A robot's wrist lever, 16 mm thick, is pressed on a hardened pin of 10.03 mm and swings through 90 degrees at 200 degrees a second, centred between two aluminium cheeks whose inner faces are 52 mm apart. Each cheek is 8 mm thick and has a 14.00 mm bore for one of these bearings, which must also keep the lever in the middle. Air cylinder and payload together put up to 550 N on each, every few seconds, day and night, with no one there to oil it often. 400 are needed a year.

Between cheek and lever there are (52 - 16) / 2 = 18 mm to fill. I let the bush fill them: a neck of 17 mm diameter and 17.9 mm length leaves 0.1 mm of play beside the lever and needs no loose spacers.

The neck also lengthens the bearing to 25.9 mm. With a plain bore the pressure would be 550 / (10.1 x 25.9) = 2.1 MPa, which is low for phosphor bronze, even with little oil.

In a plain bore, though, that little oil has nowhere to stay: solid bronze holds none, so the bush would run dry between services and wear. The bore therefore has a ring groove 3 mm wide and 1 mm deep, with its middle 5 mm from the shoulder, inside the neck, and a 2.5 mm hole drilled through the neck into it, for grease at assembly and at each service. That leaves 22.9 mm of bearing and 550 / (10.1 x 22.9) = 2.4 MPa, still low.

The bush is pressed in with this hole facing the side where the tool stands when it is swung up. With the tool hanging, that side is open, and a needle nozzle reaches the hole between the cheeks.

The shank is 14.04 mm, a press fit in the cheek, with a chamfer to start it. The neck's shoulder stops it at the cheek's inner face. The bore is reamed to 10.1 mm, 0.07 mm over the pin.

All diameters share one axis, so the bush is turned from bar; only the grease hole is drilled from the side.

The part in build123d (millimetres):

```python
"""Wrist bush."""

import math
from build123d import *

PIVOT_D = 10
LEVER_T = 16
CYLINDER_W = 52
CHEEK_T = 8
BUSH_D = 14
GROOVE_W, GROOVE_DEPTH, GROOVE_Z = 3, 1, -5  # ring groove for grease, at the middle of the bearing
GREASE_HOLE_D = 2.5


def outline(*corners):
    """A face through corners (x, y) or (x, y, radius)."""
    points, ends = [Vector(c[0], c[1]) for c in corners], []
    for k, (here, corner) in enumerate(zip(points, corners)):
        a, b = (points[k - 1] - here).normalized(), (points[(k + 1) % len(points)] - here).normalized()
        r, half = corner[2] if len(corner) > 2 else 0, math.radians(a.get_angle(b)) / 2
        ends.append((here + a * (r / math.tan(half)), here + (a + b).normalized() * (r / math.sin(half) - r) if r else None, here + b * (r / math.tan(half))))
    edges = []
    for (start, middle, end), following in zip(ends, ends[1:] + ends[:1]):
        if middle is not None:
            edges.append(Edge.make_three_point_arc(start, middle, end))
        if (following[0] - end).length > 1e-6:
            edges.append(Edge.make_line(end, following[0]))
    face = Face(Wire(edges) if any(len(c) > 2 for c in corners) else Wire.make_polygon(points))
    return face if face.normal_at().Z > 0 else -face


def turned(*profile):
    """A half section (radius, height) about z."""
    return Plane.XZ * outline(*profile)


BUSH_NECK = CYLINDER_W / 2 - LEVER_T / 2 - 0.1
BUSH_PROFILE = [(PIVOT_D / 2 + 0.05, -BUSH_NECK), (8.5, -BUSH_NECK), (8.5, 0), (BUSH_D / 2 + 0.02, 0), (BUSH_D / 2 + 0.02, CHEEK_T - 0.5), (BUSH_D / 2 - 0.3, CHEEK_T), (PIVOT_D / 2 + 0.05, CHEEK_T)]
profile = BUSH_PROFILE

with BuildPart() as part:
    revolve(turned(*profile), Axis.Z)
    with Locations((0, 0, GROOVE_Z)):
        Cylinder(PIVOT_D / 2 + 0.05 + GROOVE_DEPTH, GROOVE_W, mode=Mode.SUBTRACT)
    with Locations((-BUSH_D / 2, 0, GROOVE_Z)):  # the grease hole, through one side of the neck
        Cylinder(GREASE_HOLE_D / 2, BUSH_D / 2, rotation=(0, 90, 0), mode=Mode.SUBTRACT)

result = part.part
```
